This neck carries hot oil from a radiator's level inlet flange down to its top header. Positions run out from the tank's valve face, right of its centre, and up from the base. The header, 88.9 mm outside, lies on centre. Its axis is 1,045 mm up at 130 mm out and falls outward at 18.4 degrees. From there, 51 mm down the slope, its 84 x 60 mm window faces 48 degrees right of the top. The flange's underside is 1,102 mm up, with an 85 x 50 mm port 204 out, 130 right. Its near edge passes 200 out, 43 right and runs 26 degrees right of outward. Air must rise into the port, and every joint must be reachable from outside. A sling can pull the flange up by 1.6 kN at 78 out, 77 right. Oil: 105 °C, tested at 2.5 bar. Yearly: 1,000.

A straight piece of S235 box tube, 100 x 70 x 4 mm, covers the sideways step without a bend. Its 92 x 62 mm bore surrounds the header's window, and its slanting mouth surrounds the flange's port.

The tube leans 57 degrees from the header's top side. That brings its upper wall to within 1 mm of the flange's near edge, where a torch reaches the seam from above. Farther in, the flange would cover that seam. The upper wall climbs all the way, so air reaches the flange beside the port.

Both ends are sawn. The two narrow walls are then milled to saddle the pipe. The two wide walls stay flat and touch it with their inner edges, which leaves a groove for the weld.

The wide walls set the stress: as a clamped strip, 0.25 x 92² / (2 x 4²) = 66 MPa in the leak test. Taken wholly as bending, the sling's pull adds 1,600 x 120 / 29,500 = 7 MPa.

The part in OpenSCAD (millimetres):

```openscad
// Neck. Box tube, saddled on the header and mitred under the inlet flange.
// Drawn along its own axis, z, from the middle of its sawn foot; x runs down the header's slope.

$fn = 96;

PITCH = 45;
STEP = 15;
PIPE_D = 88.9;
INLET_AT = [38, -110];
INLET_RISE = 57;
NECK_W = 100;
NECK_H = 70;
NECK_WALL = 4;
NECK_R = 8;
NECK_AT = 51;
NECK_LEAN = 57;  // its upper wall ends along the flange's edge, where the seam lies open from above
WINDOW_LEAN = 48;
SLOPE = atan2(STEP, PITCH);
NECK_BEVEL = NECK_LEAN - WINDOW_LEAN;
NECK_FROM = sqrt(pow(PIPE_D, 2) / 4 - pow((NECK_H / 2 - NECK_WALL) / cos(NECK_BEVEL), 2));
CUT = 4 * NECK_W;

// the header's axis runs along x here
module seat() {
    rotate([-NECK_BEVEL, 0, 0])
        translate([0, 0, -NECK_FROM])
            children();
}

// the underside of the inlet flange is z = 0 here
module inlet() {
    seat()
        rotate([-WINDOW_LEAN, 0, 0])
            translate([-NECK_AT, 0, 0])
                rotate([0, -SLOPE, 0])
                    translate([INLET_AT[0], INLET_AT[1], INLET_RISE])
                        children();
}

module rounded_rectangle(r) {
    offset(r = r)
        square([NECK_W - 2 * NECK_R, NECK_H - 2 * NECK_R], center = true);
}

module neck() {
    difference() {
        linear_extrude(height = 4 * NECK_W, center = true)
            difference() {
                rounded_rectangle(NECK_R);
                rounded_rectangle(NECK_R - NECK_WALL);
            }

        // foot, level with the window in the header
        seat()
            translate([-CUT / 2, -CUT / 2, NECK_FROM - CUT])
                cube(CUT);

        // mitre under the flange
        inlet()
            translate([-CUT / 2, -CUT / 2, 0])
                cube(CUT);

        // saddle
        seat()
            rotate([0, 90, 0])
                cylinder(d = PIPE_D, h = 2 * NECK_W, center = true);
    }
}

neck();
```
